The elbow housing of a welding arm joins a swing joint to a roll joint. Datum: the swing axis, and the seat of its reducer.

1. Swing reducer: flange 159 mm, twelve M6 screws on 146 mm. Peak torque 1,000 N m.
2. Its motor sits behind, with its face 28 mm from the datum seat: spigot 95 mm, four M6 on 115 mm. Motor and reducer must be concentric, and grease must not escape.
3. The roll axis runs square to the swing axis, 200 mm from it and 63 mm behind the datum seat.
4. Roll reducer: spigot 110 mm, eight M6 threads on 94 mm, seated 16 mm ahead of the swing axis. Peak torque 100 N m.
5. Behind it, a 105 mm gear and a 54 mm gear mesh at 76.5 mm centres, in grease, under a flat cover. The small gear lies toward the swing reducer's side, where the lower arm, which carries this housing, sweeps past 66 mm ahead of the datum seat.
6. Low mass matters. Thirty a year; castings come raw.

Two joints at right angles, a gear room and a motor seat make this a casting. At thirty a year I choose sand-cast A356 round two cores, milled from four sides.

The reducer's 159 mm seat and the motor's 95 mm bore are cut from the same side in one clamping, so they are concentric. The motor's face is milled from the other side, with a shallow step for an O-ring. A 28 mm wall remains between the two seats and takes the threads of both.

The gear rooms are 112 and 62 mm across, which leaves 3.5 and 4 mm round the gears. Six M5 screws hold the cover, and two 5 mm dowels place it. Round the small gear the case reaches 124.5 mm from the roll axis; the lower arm passes at 129 mm, which leaves 4.5 mm.

The neck between the joints is about 84 × 126 mm outside, with a core in it to save mass. At 1,000 N m it sees under 10 MPa, so its shape follows the two housings and not the stress. A port fills the swing reducer with grease, and dimples mark zero.

CAD program (build123d, mm):

```python
"""Elbow. The origin lies on the swing axis, 63 mm behind the datum seat.

The swing axis is Y, with its reducer on the -Y side; the roll axis runs along X at z = 200.
"""

from collections import namedtuple
from functools import cache
from math import acos, atan2, copysign, cos, degrees, hypot, radians, sin
from build123d import *

X, Y, Z = Vector(1, 0, 0), Vector(0, 1, 0), Vector(0, 0, 1)
BOTH = (-1, 1)
CENTRE = [(0, 0)]


def polar(radius, angle, centre=(0, 0)):
    return (centre[0] + radius * cos(radians(angle)), centre[1] + radius * sin(radians(angle)))


def ring(diameter, count, start=0, centre=(0, 0)):
    """A bolt circle."""
    return [polar(diameter / 2, start + 360 * k / count, centre) for k in range(count)]


def at(x=0, y=0, z=0, up=Z, along=None):
    """A place: the piece's z axis lies along up, and its x axis along along."""
    return Plane((x, y, z), x_dir=along if along is not None else Y if abs(up.X) > 0.9 else X, z_dir=up).location


CLEAR = {3: 3.4, 4: 4.5, 5: 5.5, 6: 6.6, 8: 9, 10: 11, 12: 13.5, 16: 17.5, 20: 22, 24: 28}  # ISO 273
Servo = namedtuple("Servo", "frame length flange pilot circle screw count shaft reach key")
SERVO_100 = Servo(100, 205, 10, 95, 115, 6, 4, 22, 32, 6)
ELBOW_OFFSET = 200
LINK_Y = -129  # the swing reducer's far face, which meets the lower arm
Cycloid = namedtuple("Cycloid", "flange flange_t body carrier length bore case_screws case_m out_screws out_m o_ring ratio")
J3_GEAR = Cycloid(159, 18, 132, 108, 66, 36, ring(146, 12), 6, ring(82, 8), 8, 130, 126)
MOTOR_GLAND = 1.15
J3_SEAT = LINK_Y + J3_GEAR.length
J3_MOTOR_Y = -35
ELBOW_BARREL, ELBOW_SHROUD, GEAR_CASE_X, J4_NOSE_X = 174, 20, -34, 71
J4_MODULE = 1.5
J4_TEETH = (34, 68)
J4_OFF = J4_MODULE * sum(J4_TEETH) / 2
J4_SEAT = 16
J4_CASE = 110
J4_CASE_SCREWS = ring(94, 8, 22.5)
GEAR_COVER_SCREWS = [*(polar(68, a) for a in (75, 145, 215, 285)), (J4_OFF - 8, 42.5), (J4_OFF - 8, -42.5)]
GEAR_COVER_DOWELS = [polar(68, a) for a in (110, 250)]
FROM_BASE = (Align.CENTER, Align.CENTER, Align.MIN)
Side = namedtuple("Side", "name place cuts")
Flat = namedtuple("Flat", "name w h floor at shouldered", defaults=[(0, 0), False])
Seat = namedtuple("Seat", "name d floor at", defaults=[(0, 0)])
Drilled = namedtuple("Drilled", "points d top depth")
Tapped = namedtuple("Tapped", "points d top depth")
Reamed = namedtuple("Reamed", "points d top depth")
REAM_LEAD = 0.6  # the drill goes so much deeper than the reamer
Port = namedtuple("Port", "place depth")
PORT, PORT_THREAD, MARK, MARK_DEPTH = 6, 10, 3.5, 1.5


def outline(points, mode=Mode.ADD):
    """A polygon in the sketch."""
    turn = sum(a[0] * b[1] - b[0] * a[1] for a, b in zip(points, [*points[1:], points[0]]))
    Polygon(*(points if turn > 0 else points[::-1]), align=None, mode=mode)


def boss(d, low, high, points=CENTRE, side=Location(), mode=Mode.ADD):
    """Cylinders between two levels."""
    with Locations(*[side * Pos(x, y, low) for x, y in points]):
        Cylinder(d / 2, high - low, align=FROM_BASE, mode=mode)


def bore(d, low, high, points=CENTRE, side=Location()):
    boss(d, low, high, points, side, Mode.SUBTRACT)


def block(w, h, low, high, points=CENTRE, side=Location(), mode=Mode.ADD):
    """Boxes between two levels."""
    with Locations(*[side * Pos(x, y, low) for x, y in points]):
        Box(w, h, high - low, align=FROM_BASE, mode=mode)


def pocket(w, h, low, high, points=CENTRE, side=Location()):
    block(w, h, low, high, points, side, Mode.SUBTRACT)


PITCH = {3: 0.5, 4: 0.7, 5: 0.8, 6: 1, 8: 1.25, 10: 1.5, 12: 1.75, 16: 2, 20: 2.5, 24: 3}  # ISO 261


def tap_drill(d):
    return round(d - PITCH[d] + 0.01, 1)


def machine(sides):
    """Faces, seats and holes. A blind thread's drill goes three pitches deeper."""
    for side in sides:
        for cut in side.cuts:
            if isinstance(cut, Flat):
                pocket(cut.w, cut.h, cut.floor, cut.floor + 400, [cut.at], side.place)
            elif isinstance(cut, Seat):
                bore(cut.d, cut.floor, cut.floor + 400, [cut.at], side.place)
            else:
                bore(cut.d, cut.top - cut.depth, cut.top, cut.points, side.place)
                if isinstance(cut, Tapped):
                    bore(tap_drill(cut.d), cut.top - cut.depth - 3 * PITCH[cut.d], cut.top, cut.points, side.place)
                elif isinstance(cut, Reamed):
                    bore(cut.d - 0.2, cut.top - cut.depth - REAM_LEAD, cut.top, cut.points, side.place)


def jig_drill(ports, marks):
    for place, depth in ports:
        bore(tap_drill(PORT), -depth, 2, side=place)
        bore(PORT, -PORT_THREAD, 2, side=place)
    for place in marks:
        add(place * turned([(0, -MARK_DEPTH - 0.3 * MARK), (MARK, -MARK_DEPTH), (MARK, 2), (0, 2)]), mode=Mode.SUBTRACT)


def pear(first, first_r, second, second_r):
    """Two circles and the tangents that join them."""
    heading = degrees(atan2(second[1] - first[1], second[0] - first[0]))
    spread = degrees(acos((first_r - second_r) / hypot(second[0] - first[0], second[1] - first[1])))
    with BuildSketch() as sketch:
        with BuildLine():
            ThreePointArc(*(polar(first_r, heading + a, first) for a in (spread, 180, -spread)))
            ThreePointArc(*(polar(second_r, heading + a, second) for a in (-spread, 0, spread)))
            for a in (spread, -spread):
                Line(polar(first_r, heading + a, first), polar(second_r, heading + a, second))
        make_face()
    return sketch.sketch


def cushion(width, below, above, fullness):
    """A cast link's section, widest on the parting line; fullness 2 is an ellipse, 5 nearly square."""
    swell = lambda v: copysign(abs(round(v, 9)) ** (2 / fullness), v)
    with BuildSketch() as sketch:
        with BuildLine():
            Spline(*[(width / 2 * swell(x), (above if y > 0 else below) * swell(y)) for x, y in ring(2, 16, 270)], periodic=True)
        make_face()
    return sketch.sketch


def turned(profile):
    """A body of revolution about z, from (diameter, z) round its half section."""
    with BuildPart() as piece:
        with BuildSketch(Plane.XZ):
            outline([(d / 2, z) for d, z in profile])
        revolve(axis=Axis.Z)
    return piece.part


def motor_screws(servo, centre=(0, 0), turn=0):
    return ring(servo.circle, servo.count, 45 + turn, centre)


ROLL_AXIS = Pos(0, 0, ELBOW_OFFSET)
GEAR_SIDE = ROLL_AXIS * at(up=-X, along=-Y)
ELBOW_CUTS = [
    Side("gear case", GEAR_SIDE, [
        Seat("cover face", 166, -GEAR_CASE_X),
        Seat("cover face", 104, -GEAR_CASE_X, (J4_OFF, 0)),
        Seat("cover face", 140, -GEAR_CASE_X, (J4_OFF / 2, 0)),
        Seat("wheel room", 112, 0),
        Seat("pinion room", 62, 0, (J4_OFF, 0)),
        Drilled(J4_CASE_SCREWS, CLEAR[6], 0, J4_SEAT + 5),
        Reamed(GEAR_COVER_DOWELS, 5, -GEAR_CASE_X, 9),
        Tapped(GEAR_COVER_SCREWS, 5, -GEAR_CASE_X, 12)]),
    Side("roll nose", ROLL_AXIS * at(up=X), [Seat("J4 reducer pilot", J4_CASE, J4_SEAT)]),
    Side("J3 reducer side", at(up=-Y), [
        Seat("rim", ELBOW_BARREL + 2, 5 - J3_SEAT),
        Seat("J3 reducer pilot", J3_GEAR.flange, -J3_SEAT),
        Seat("motor pilot", SERVO_100.pilot, -J3_MOTOR_Y - 5),
        Tapped(J3_GEAR.case_screws, J3_GEAR.case_m, -J3_SEAT, 14)]),
    Side("J3 motor side", at(up=Y), [
        Seat("motor face", 142, J3_MOTOR_Y),
        Seat("O ring step", SERVO_100.pilot + 4, J3_MOTOR_Y - MOTOR_GLAND),
        Tapped(motor_screws(SERVO_100), 6, J3_MOTOR_Y, 13)]),
]
ELBOW_JIG = ([Port(Rot(0, -15, 0) * at(-ELBOW_BARREL / 2, -49, 0, -X), 42)],
             [at(-ELBOW_BARREL / 2, J3_SEAT + 3, 0, -X), ROLL_AXIS * Pos(J4_NOSE_X - 9, 0, 82.7)])


def gear_case_outline(inset=0):
    return pear((0, 0), 80 - inset, (J4_OFF, 0), 48 - inset)


@cache
def elbow_body():
    with BuildPart() as body:
        with Locations(at(up=Y, along=-Z)):
            add(turned([(0, J3_SEAT - 10), (ELBOW_BARREL - 7, J3_SEAT - 10), (ELBOW_BARREL, J3_SEAT - 3), (ELBOW_BARREL, ELBOW_SHROUD - 24),
                        (ELBOW_BARREL - 14, ELBOW_SHROUD), (0, ELBOW_SHROUD + 3)]))
        for s in BOTH:  # draft
            split(bisect_by=Plane((0, J3_SEAT - 9.5), z_dir=polar(1, 90 + 1.5 * s)))
        loft([GEAR_SIDE * Pos(0, 0, level) * gear_case_outline(inset) for level, inset in ((-22, 8), (-14, 1), (0, 0), (3 - GEAR_CASE_X, 1.5))], ruled=True)
        with Locations(ROLL_AXIS * at(up=X, along=Z)):
            add(turned([(0, -12), (158, -12), (169, -6), (170, 0), (165, J4_NOSE_X - 3), (160, J4_NOSE_X), (0, J4_NOSE_X)]))
        # The neck flows from the elbow's barrel into the roll nose
        loft([at(0, y, z, along=-Y) * cushion(w, rear, front, 3.2) for z, y, w, rear, front in ((20, -23, 72, 70, 80), (70, -19, 84, 52, 74), (120, -4, 112, 32, 66), (170, 0, 138, 28, 62))])
    return body.part


@cache
def elbow_room():
    with BuildPart() as room:
        boss(138, J3_MOTOR_Y + 3, ELBOW_SHROUD + 30, side=at(up=Y))
        with Locations(ROLL_AXIS * at(up=X)):
            add(turned([(0, GEAR_CASE_X - 30), (108, GEAR_CASE_X - 30), (108, -2), (58, -2), (58, J4_SEAT + 4), (140, J4_SEAT + 4), (148, J4_SEAT + 8), (148, J4_NOSE_X + 30), (0, J4_NOSE_X + 30)]))
        boss(58, 2, 30 - GEAR_CASE_X, [(J4_OFF, 0)], GEAR_SIDE)
        with BuildSketch(Plane.XY.offset(40)):
            with Locations((8, -13)):
                RectangleRounded(64, 34, 12)
        extrude(amount=68, taper=2)
    return room.part


with BuildPart() as elbow:
    add(elbow_body())
    add(elbow_room(), mode=Mode.SUBTRACT)
    machine(ELBOW_CUTS)
    jig_drill(*ELBOW_JIG)

result = elbow.part
```
